A rod joins the drive screw of a laboratory pipette to its piston, 159 mm below. Both neighbours end in M5 studs, the upper one 10 mm long and the lower one with 8 mm of thread after a 2 mm neck. When the plunger is up, the top 65 mm of the rod lies inside a fixed bore of 11 mm, which it must not touch. It pushes and pulls with up to 280 N, in air that carries dye and rinse water, and both joints are tightened from outside before the barrel goes on. One machine has one; 15 machines are built a year.

Bright 316 bar of 9.525 mm goes straight in: its drawn surface is good enough, so only the ends and the flats are cut. In the 11 mm bore it leaves 0.7 mm all round, and 316 stands up to the dyes.

Each end is faced, drilled and tapped M5, 12 mm deep, so that the 10 mm studs seat on their shoulders and not on the thread's end. The wall round the thread is 2.3 mm thick. The ring that is left there has 52 mm², and 280 N gives 5.4 MPa. Buckling is no concern at this length.

Two flats, 8 mm across and 10 mm long, take a spanner. They begin 20 mm below the upper end, under the drilled hole, so they are cut into solid bar. They also lie within the rod's diameter and pass the bore freely.

The model, in CadQuery:

```python
"""Plunger rod."""

import cadquery as cq

PLUNGER_Z = (1196, 1355)
PLUNGER_D, PLUNGER_FLATS = 9.525, 8
THREAD = {5: 0.8}


def tap(body, face, m, depth):
    """A blind thread; its core hole runs on for three pitches."""
    pitch = THREAD[m]
    body = body.faces(face).workplane().hole(m, depth)
    return body.faces(face).workplane().hole(m - pitch, depth + 3 * pitch)


def spanner_flats(body, across, z0, z1):
    flats = (
        cq.Workplane("XY")
        .workplane(offset=z0)
        .pushPoints([(side * across * 3 / 4, 0) for side in (-1, 1)])
        .rect(across / 2, 2 * across)
        .extrude(z1 - z0)
    )
    return body.cut(flats)


length = PLUNGER_Z[1] - PLUNGER_Z[0]
rod = cq.Workplane("XY").circle(PLUNGER_D / 2).extrude(length)
for end in ("<Z", ">Z"):
    rod = tap(rod, end, 5, 12)
rod = spanner_flats(rod, PLUNGER_FLATS, length - 30, length - 20)

result = rod
```
